- Sits on top of a hollow rubber damper in a drone's camera mount and holds a safety screw. If the rubber tears, the screw catches the camera's plate.
- Datum: the damper's top face, z up.
- Damper: 5 mm bore in its upper neck, 5 mm deep; the neck passes a 7 mm hole in a 2 mm sheet. The top flange is 11 mm across.
- Screw: M3 x 30, enters from below and ends level with the cap's top. It must hang free in the damper, so it is never drawn tight.
- Load: nothing in normal flight; about 30 N if a damper fails in a hard landing.
- Vibration all the time, and rain.
- 1,600 a year.

The cap has to stay on by itself, since the screw can't clamp it. A 5.4 mm plug, 4 mm long, presses into the 5 mm bore. It also spreads the neck inside the sheet's hole, so that neck can't easily unbutton.

The head is 13 mm across and 3.5 mm thick. It covers the 11 mm flange and can't follow the screw through the 7 mm hole if the rubber goes. The M3 thread runs through the full 7.5 mm, which is plenty for 30 N and leaves length for thread adhesive, needed because the joint has no preload.

It is a plain round piece, so it is turned from 6061 bar, tapped and parted off. The plug's tip is chamfered to enter the rubber, and the top edge is broken by 0.6 mm.

The model, in build123d:

```python
"""Damper cap."""

import math
from build123d import *

EDGE = 0.4  # lead-in chamfers
DAMPER_D = 13
DAMPER_CAP_H, DAMPER_CAP_EDGE, CAP_PLUG_D, CAP_PLUG_L = 3.5, 0.6, 5.4, 4  # the cap plugs the ball's upper neck; its screw hangs free below


def outline(*points):
    """A face in the XY plane; a third number rounds that corner."""
    face = Face(Wire.make_polygon([p[:2] for p in points]))
    for x, y, r in (p for p in points if len(p) > 2):
        face = face.fillet_2d(r, [min(face.vertices(), key=lambda v: math.hypot(v.X - x, v.Y - y))])
    return face if face.normal_at().Z > 0 else -face


def turn_z(*points, mode=Mode.ADD):
    """Revolves (radius, z) about z."""
    revolve(Plane.XZ * outline(*points), Axis.Z, mode=mode)


def damper_cap_profile():
    """From the plug's tip."""
    r, plug = DAMPER_D / 2, CAP_PLUG_D / 2
    return [(plug - EDGE, -CAP_PLUG_L), (plug, EDGE - CAP_PLUG_L), (plug, 0), (r, 0), (r, DAMPER_CAP_H - DAMPER_CAP_EDGE), (r - DAMPER_CAP_EDGE, DAMPER_CAP_H)]


with BuildPart() as cap:
    turn_z((1.5, -CAP_PLUG_L), *damper_cap_profile(), (1.5, DAMPER_CAP_H))

result = cap.part
```
